This part carries the coil of a power-supply transformer and holds its core, clips and pins on the board. Positions count from the middle of the coil's axis.

- Two core halves enter from the ends and must touch. Closed: 48.7 ±1.1 mm wide, 49.4 ±0.4 long, 16.3 ±0.4 thick; round centre leg 16.3 ±0.4; window at least 36.1 across, 35.4 long.
- A clip of 0.38 strip at each end hooks on both sides, 16.5 from the middle, through windows 10.4 high and 2.6 long. Its arms lie 53.2 apart and pull with up to 75 N in all.
- Twenty 1.0 pins, 14.5 long, knurled to 1.15: 5.0 pitch, rows at ±20.35, 4.5 below the board's top face, 4 bare above it. Pull 20 N each.
- Coil section at least 230 mm².
- Push on the core towards the board: 150 N.
- V-0; soldering at 350 °C for 3 s.
- 300,000 a year.

Everything here meets in one moulding of glass-filled PBT, which is rated V-0 and for 3.5 s of soldering at 350 °C.

The flanged tube is 35.2 mm long, 0.2 under the shortest window, so that ferrite meets ferrite first. Its bore, 17.3 to 17.6, passes a 16.7 leg. Thin walls, about 1 mm, leave some 261 mm² for the coil.

Plates and side walls form a pocket 50.4 by 17.7 round each core back. On the walls stand lugs 8.5 high and 0.8 proud, with a ramp outward and a square shoulder inward. The shoulder lies in the flange's inner plane, so two end slides are enough.

Ten posts a side hold the pins in holes 0.99 wide and 6 deep, and leads pass between them. Four feet keep the posts 4 mm off the board.

The 150 N push bends the tube to 150 × 33 / 4 / 264 = 4.7 MPa. The melt from a gate at each end joins there, so it needs a test.

The part in build123d (millimetres):

```python
"""Bobbin. Origin: middle of the tube, whose axis is y."""

from math import radians, tan
from build123d import *

DRAFT = 0.5
SLOPE = tan(radians(DRAFT))
BLEND = 0.3
BORE_D = 17.3  # at the middle; 17.6 at the mouths
LEAD_IN = 0.4  # for core and clip, at the bore's mouths and the walls' ends
TUBE_D = 19.4
COLLAR_D, COLLAR_Y = 21.2, 13.7
FLANGE_D = 35.5
FACE_Y = 16.5  # inner face of a flange
POCKET_Y = 17.6  # 35.2 over the flanges enters the shortest standard window
MOUTH_D = BORE_D + 2 * POCKET_Y * SLOPE
END_Y = 28.6
POCKET_W, POCKET_H = 50.4, 17.7
WALL_T = 1.4
WALL_L = 7.5
WALL_X = POCKET_W / 2 + WALL_T
LUG_H, LUG_PROUD = 8.5, 0.8
LUG_LAND, LUG_L = 0.8, 2.9  # a lead-in of 28 degrees
PLATE_W, PLATE_T, PLATE_R = 54.4, 2.4, 2
PLATE_Z = POCKET_H / 2 + PLATE_T
CREST_Y, SEAM_STEP = 18, 0.15  # back of the flange above the plate, and the seam in line with it
NOTCH_W = 10.2
RIB_T, RIB_H, RIB_L = 1.4, 5, 5.4
KEY_W, KEY_STEP, KEY_DEEP, KEY_CHAMFER = 39, 0.5, 1, 1.5  # hollow recess and corner that mark the far end
RAIL_W, RAIL_H, RAIL_R = 54.8, 15.7, 1.2
CHEEK_T = 2.4
FOOT_Z = -POCKET_H / 2 - RAIL_H
FOOT_L, HEEL_Y = 3, 21.5
STANDOFF = 4
POST_Z = FOOT_Z + STANDOFF
POST_W, POST_L, POST_R = 3, 6.1, 0.8
POST_H = RAIL_H - STANDOFF - PLATE_T / 2
WEB_T = 2.5  # ties an end post to its cheek
LEAD_SLOTS, LEAD_W = 3, 1.8  # under each collar
RAMP_Z, RAMP_L = -8.2, 6.5  # their floors slope from the tube to the underside of the shelf
FIN_W, FIN_H, FIN_L, END_FIN_INSET = 1.5, 3.7, 3, 0.8
PINS_IN_ROW, PIN_PITCH, ROW_SPACING = 10, 5, 40.7
PIN_D = 1
PIN_GRIP, PIN_TIGHT = 6, 0.01  # depth of the moulded hole, and the plain shank's interference in it
PIN_MOUTH = 0.2  # countersink of the hole
PIN_XS = [(i - (PINS_IN_ROW - 1) / 2) * PIN_PITCH for i in range(PINS_IN_ROW)]


def station(y):
    """A plane across the tube, y from the middle, facing the near end."""
    return Plane.XZ.offset(y)


SIDE = Plane(origin=(0, 0, 0), x_dir=(0, -1, 0), z_dir=(-1, 0, 0))  # side view of the near end
STANDING, HANGING = (Align.CENTER, Align.MIN), (Align.CENTER, Align.MAX)


def pin_rail():
    """Shelf, cheeks and feet of the near end, with its comb of pin posts and wire slots."""
    with BuildPart() as post:
        with BuildSketch():
            RectangleRounded(POST_W, POST_L, POST_R, align=HANGING)
        extrude(amount=POST_H)
        draft(post.faces().filter_by(Axis.Z, reverse=True), Plane.XY.offset(POST_H), -DRAFT)
    with BuildPart() as rail:
        with BuildSketch(station(FACE_Y)) as channel:
            with Locations((0, FOOT_Z)):
                Trapezoid(RAIL_W, 2 * RAIL_H, 90 - DRAFT, rotation=180)
            with Locations((0, FOOT_Z - PLATE_T)):
                Trapezoid(RAIL_W - 2 * CHEEK_T, 2 * RAIL_H, 90 - DRAFT, mode=Mode.SUBTRACT)
            fillet(channel.vertices().group_by(Axis.Y)[-2], RAIL_R / 2)
            fillet(channel.vertices().group_by(Axis.Y)[-1], RAIL_R)
        extrude(amount=END_Y - FACE_Y)
        draft(rail.faces().filter_by(Axis.Y, reverse=True), station(FACE_Y), DRAFT)
        fillet(rail.edges().group_by(Axis.Y)[0], BLEND)
        # Posts; a web ties each end post to its cheek
        with Locations([(x, -FACE_Y, POST_Z) for x in PIN_XS]):
            add(post.part)
        with BuildSketch(SIDE.offset(PIN_XS[0] - POST_W), SIDE.offset(PIN_XS[-1])):
            with Locations((FACE_Y + WEB_T / 2, POST_Z + POST_H / 2)):
                Trapezoid(WEB_T, POST_H, 90 - DRAFT, rotation=180)
        extrude(amount=POST_W)
        # Feet
        with BuildSketch(SIDE):
            Polygon((0, 0), (0, POST_Z), (HEEL_Y, POST_Z), (END_Y - FOOT_L, FOOT_Z), (2 * END_Y, FOOT_Z), (2 * END_Y, 0), align=None)
        extrude(amount=RAIL_W, both=True, mode=Mode.INTERSECT)
        # Fins, round which the leads are dressed
        end_fin = PIN_XS[-1] - END_FIN_INSET
        with BuildSketch(station(HEEL_Y)):
            with Locations([(x, POST_Z) for x in (-end_fin, *PIN_XS[1:-1], end_fin)]):
                Rectangle(FIN_W, FIN_H - FIN_W / 2, align=STANDING)
                with Locations((0, FIN_H - FIN_W / 2)):
                    Circle(FIN_W / 2)
        extrude(amount=FACE_Y + POST_L + FIN_L - HEEL_Y)
        fillet(rail.edges(Select.LAST).group_by(Axis.Y)[0], BLEND)
        # Pin holes
        with BuildSketch(Plane.XY.offset(POST_Z)):
            with Locations([(x, -ROW_SPACING / 2) for x in PIN_XS]):
                Circle((PIN_D - PIN_TIGHT) / 2)
        extrude(amount=PIN_GRIP, mode=Mode.SUBTRACT)
        chamfer(rail.edges(Select.LAST).filter_by(GeomType.CIRCLE).group_by(Axis.Z)[0], PIN_MOUTH)
    return rail.part


def pocket_flange():
    """The near flange between shelf and top plate, countersunk for the centre leg; the outer legs pass beside it."""
    with BuildPart() as flange:
        with BuildSketch(station(FACE_Y)):
            Circle(FLANGE_D / 2)
            Rectangle(PLATE_W, POCKET_H + PLATE_T, mode=Mode.INTERSECT)
        extrude(amount=POCKET_Y - FACE_Y)
        with BuildSketch(station(POCKET_Y)):
            Circle(MOUTH_D / 2 + LEAD_IN)
        extrude(amount=-2 * LEAD_IN, taper=45, mode=Mode.SUBTRACT)
    return flange.part


def flange_crest():
    """The two horns of the near flange above the top plate, each braced by a rib."""
    root = PLATE_Z - SEAM_STEP
    with BuildPart() as crest:
        with BuildSketch(station(FACE_Y)):
            Circle(FLANGE_D / 2)
            with Locations((NOTCH_W / 2, root)):
                Rectangle(FLANGE_D, FLANGE_D, align=Align.MIN, mode=Mode.INTERSECT)
        extrude(amount=CREST_Y - FACE_Y)
        with BuildSketch(SIDE.offset(-NOTCH_W / 2)):
            Polygon((CREST_Y, root), (CREST_Y + RIB_L, root), (CREST_Y, root + RIB_H), align=None)
        extrude(amount=-RIB_T)
        draft(crest.faces().filter_by(Axis.X) + crest.faces().filter_by(Axis.Y), Plane.XY.offset(root), DRAFT)
        fillet(crest.edges().filter_by(GeomType.LINE).filter_by(Plane.XY, reverse=True).sort_by(Axis.Y)[:2], BLEND)
        fillet([crest.edges().filter_by(GeomType.ELLIPSE).sort_by(Axis.Y)[-1],
                crest.edges().sort_by_distance((NOTCH_W / 2, -FACE_Y, root + RIB_H / 2))[0]], BLEND)
        mirror(about=Plane.YZ)
    return crest.part


rail, flange, crest = pin_rail(), pocket_flange(), flange_crest()
with BuildPart() as bobbin:
    # Side walls and top plate of the near pocket
    with BuildSketch(station(FACE_Y)):
        with GridLocations(POCKET_W + WALL_T, 0, 2, 1):
            Rectangle(WALL_T, POCKET_H + PLATE_T)
    extrude(amount=WALL_L)
    with BuildSketch(SIDE):
        Polygon((FACE_Y, POCKET_H / 2), (END_Y, POCKET_H / 2 + (END_Y - FACE_Y) * SLOPE), (END_Y, PLATE_Z),
                (CREST_Y, PLATE_Z), (CREST_Y, PLATE_Z - SEAM_STEP), (FACE_Y, PLATE_Z - SEAM_STEP), align=None)
    extrude(amount=PLATE_W / 2, both=True)
    draft(bobbin.faces().filter_by(Axis.X).sort_by(Axis.X)[1:-1], station(FACE_Y), DRAFT)
    wall_ends = bobbin.edges().filter_by_position(Axis.Y, -FACE_Y - WALL_L - BLEND, -FACE_Y - WALL_L + BLEND)
    chamfer(wall_ends.sort_by(SortBy.LENGTH)[-4:], LEAD_IN)
    # Lugs: a ramp toward the end, a square shoulder toward the middle
    with BuildSketch():
        with Locations((WALL_X, -FACE_Y)):
            Polygon((-BLEND, 0), (-BLEND, -LUG_L), (LUG_PROUD, -LUG_LAND), (LUG_PROUD, 0), align=None)
        mirror(about=Plane.YZ)
    extrude(amount=LUG_H / 2, both=True)
    add([rail, flange, crest])
    # Draft on the inner face, both ways from the axis
    with BuildSketch(SIDE):
        rim = FACE_Y + FLANGE_D * SLOPE
        Polygon((0, -FLANGE_D), (rim, -FLANGE_D), (FACE_Y, 0), (rim, FLANGE_D), (0, FLANGE_D), align=None)
    extrude(amount=RAIL_W, both=True, mode=Mode.SUBTRACT)
    # Collar, slotted below for the first leads; the slots run on through the shelf and out between the posts
    with BuildSketch(station(COLLAR_Y)):
        Circle(COLLAR_D / 2)
    extrude(amount=(FACE_Y + POCKET_Y) / 2 - COLLAR_Y)
    fillet(bobbin.edges().group_by(Axis.Y)[-1].filter_by(GeomType.CIRCLE), BLEND)
    with BuildSketch(*[SIDE.offset((i - (LEAD_SLOTS - 1) / 2) * PIN_PITCH) for i in range(LEAD_SLOTS)]):
        Polygon((COLLAR_Y, RAMP_Z), (COLLAR_Y, -PLATE_Z), (COLLAR_Y + RAMP_L, -PLATE_Z), align=None)
    extrude(amount=LEAD_W / 2, both=True, mode=Mode.SUBTRACT)
    # Half of the tube
    with BuildSketch(station(0)):
        Circle(TUBE_D / 2)
    extrude(amount=(FACE_Y + POCKET_Y) / 2)
    for root in ((0, -FACE_Y, COLLAR_D / 2), (0, -COLLAR_Y, TUBE_D / 2)):
        fillet(bobbin.edges().sort_by_distance(root)[0], BLEND)
    with BuildSketch(station(POCKET_Y)):
        Circle(MOUTH_D / 2)
    extrude(amount=-POCKET_Y, taper=DRAFT, mode=Mode.SUBTRACT)
    mirror(about=Plane.XZ)
    # Corners of the plates, and the marks of the far end
    corners = bobbin.edges().filter_by(Axis.Z).filter_by(lambda e: abs(e.center().Y) > END_Y - BLEND)
    fillet(corners.sort_by_distance((PLATE_W / 2, END_Y, PLATE_Z))[1:], PLATE_R)
    chamfer(bobbin.edges().filter_by(Axis.Z).sort_by_distance((PLATE_W / 2, END_Y, PLATE_Z))[0], KEY_CHAMFER)
    with BuildSketch():
        with BuildLine():
            hollow = ThreePointArc((-KEY_W / 2, END_Y - KEY_STEP), (0, END_Y - KEY_DEEP), (KEY_W / 2, END_Y - KEY_STEP))
            Polyline(hollow @ 1, (KEY_W / 2 + KEY_STEP, END_Y), (-KEY_W / 2 - KEY_STEP, END_Y), hollow @ 0)
        make_face()
    extrude(amount=PLATE_Z, mode=Mode.SUBTRACT)

result = bobbin.part
```
